- Job: one of two equal sides of a machine stand. It forms two corner legs and the wall between them.
- Datum: the stand's centre at floor level; x points to this side, y to the rear, z up.
- The top's skirt, 2 mm thick, slips over it down to z 580. Inside, the skirt measures 510.3 x 398.3 mm at z 597, leans in 5 degrees all round and has corners of radius 25.
- The top's bolts are M6 with 6 mm square necks 3 mm long, at z 597, x 165 and 210, front and rear.
- Two cross braces meet it on faces that lean 5 degrees: x 164.5 at z 410 and x 153.2 at z 540. Their M6 holes lie at y ±203.5 and ±192.2.
- Feet stand at x 278, y ±222; their plates fit inside the corners from z 19.
- Load: up to 650 N on one corner.
- Painted, dry workshop; 6,000 a year.

A corner carries only 650 N, so stiffness matters more than strength. I cut the side from 1.5 mm DC01 sheet by laser and fold it, which needs no press tool.

The sheet wraps round both corners at radius 25 to match the skirt. It runs 107 mm along front and rear, up to the braces' faces, and ends there in 20 mm lips. Each leg so becomes an open channel, and the lips take the brace bolts through 7 mm holes. The lips are folded first, then the large corners, while the tools can still reach.

All faces lean 5 degrees, so the side is 500 mm wide at its lower edge and 395 mm at the top. It starts 16 mm above the floor, just under the foot plates.

The square necks pass the 2 mm skirt and enter this sheet by 1 mm. Its holes are therefore 7.6 x 6.8 mm, and the snug square is left to the top.

CAD program (build123d, mm):

```python
"""Stand side."""

import math
from build123d import *

CUT = Mode.SUBTRACT
SIDES = (1, -1)
STAND_HEIGHT = 625
SPLAY = 5
STAND_HALF_X, STAND_HALF_Y, STAND_CORNER = 306, 250, 25  # at the panels' lower edge
PANEL_BOTTOM, PANEL_TOP, PANEL_T, PANEL_BEND = 16, 615, 1.5, 3
LEG_WIDTH, LEG_LIP = 107, 20
TOP_T = 2
TOP_BOLT_XS, TOP_BOLT_Z, BOLT_SQUARE = (165, 210), 597, 6.6
BRACE_BOLT_ZS, BRACE_BOLT_IN = (410, 540), 12
LEAN = math.tan(math.radians(SPLAY))
SLANT = 1 / math.cos(math.radians(SPLAY))


def across(axis, at):
    return {"x": Plane.YZ.offset(at), "y": Plane.XZ.offset(-at), "z": Plane.XY.offset(at)}[axis]


def outline(*corners):
    """A face through corners (u, v) or (u, v, radius)."""
    face = Face(Wire.make_polygon([corner[:2] for corner in corners]))
    for u, v, radius in (corner for corner in corners if len(corner) == 3):
        face = face.fillet_2d(radius, [face.vertices().sort_by_distance((u, v, 0))[0]])
    return face if face.normal_at().Z > 0 else -face


def oblong(u0, u1, v0, v1, radius=0):
    return outline(*[(u, v, radius) if radius else (u, v) for u, v in ((u0, v0), (u1, v0), (u1, v1), (u0, v1))])


def prism(face, axis, start, end, mode=Mode.ADD, draft=0):
    """Extrudes a sketch along an axis; with draft it narrows from start to end."""
    plane, length = across(axis, start), abs(end - start)
    face = face if face.normal_at().Z > 0 else -face
    solid = Solid.extrude(face, (0, 0, length))
    if draft:
        solid = solid.draft(solid.faces().filter_by(lambda side: abs(side.normal_at().Z) < 0.5), Plane.XY, draft)
    if (end > start) == (axis == "y"):
        solid = solid.mirror(Plane.XY)
    add(plane * solid, mode=mode)


def blend(axis, *sections, mode=Mode.ADD):
    """A ruled loft through sections (place along the axis, sketch)."""
    loft([across(axis, at) * face for at, face in sections], ruled=True, mode=mode)


def seat(x, y, z, way):
    """The place of a standard part whose own z points that way."""
    return Plane(origin=(x, y, z), x_dir=Vector(0, 1, 0).cross(Vector(way)) if abs(way[1]) < 0.5 else (1, 0, 0), z_dir=way).location


def stand_half(z, inset=0):
    """Half width and half depth of the stand at a height, a sheet thickness inset."""
    lost = (z - PANEL_BOTTOM) * LEAN + inset * SLANT
    return STAND_HALF_X - lost, STAND_HALF_Y - lost


def splayed(low, high, section):
    """A block whose sides lean; section gives its ends (x0, x1, y0, y1) at a height."""
    foot, head = section(low), section(high)
    for axis, k, mode in (("y", 0, Mode.ADD), ("x", 2, Mode.INTERSECT)):
        prism(outline((foot[k], low), (foot[k + 1], low), (head[k + 1], high), (head[k], high)), axis, -STAND_HEIGHT, STAND_HEIGHT, mode)


def slanted_edges(shape):
    return shape.edges().filter_by(lambda edge: abs(edge.tangent_at(0.5).Z) > 0.9)


def top_bolt_seats(side):
    return [seat(hand * x, side * stand_half(TOP_BOLT_Z, -TOP_T)[1], TOP_BOLT_Z, (0, side, LEAN)) for hand in SIDES for x in TOP_BOLT_XS]


def brace_bolt_seats(hand):
    return [seat(hand * (stand_half(z, PANEL_T)[0] - LEG_WIDTH), side * (stand_half(z)[1] - BRACE_BOLT_IN), z, (-hand, 0, -LEAN)) for side in SIDES for z in BRACE_BOLT_ZS]


TOP_BOLT_SEATS = top_bolt_seats(-1) + top_bolt_seats(1)
BRACE_BOLT_SEATS = brace_bolt_seats(1) + brace_bolt_seats(-1)


def side_panel_body(inset):
    def section(z):
        x, y = stand_half(z, inset)
        return stand_half(z, -inset)[0] - LEG_WIDTH, x, -y, y

    with BuildPart() as body:
        splayed(PANEL_BOTTOM, PANEL_TOP, section)
        fillet(slanted_edges(body).sort_by(Axis.X)[-2:], STAND_CORNER - inset)
        fillet(slanted_edges(body).sort_by(Axis.X)[:2], PANEL_BEND - inset)
    return body.part


def between_lips(z):
    x, y = stand_half(z)
    return z, oblong(LEG_WIDTH - x - 10, x - LEG_WIDTH + 10, LEG_LIP - y, y - LEG_LIP)


with BuildPart() as panel:
    add(side_panel_body(0))
    add(side_panel_body(PANEL_T), mode=CUT)
    blend("z", between_lips(0), between_lips(STAND_HEIGHT), mode=CUT)
    with Locations(*TOP_BOLT_SEATS):
        Box(BOLT_SQUARE + 1, BOLT_SQUARE + 0.2, 12, mode=CUT)
    with Locations(*BRACE_BOLT_SEATS):
        Cylinder(3.5, 12, mode=CUT)

result = panel.part
```
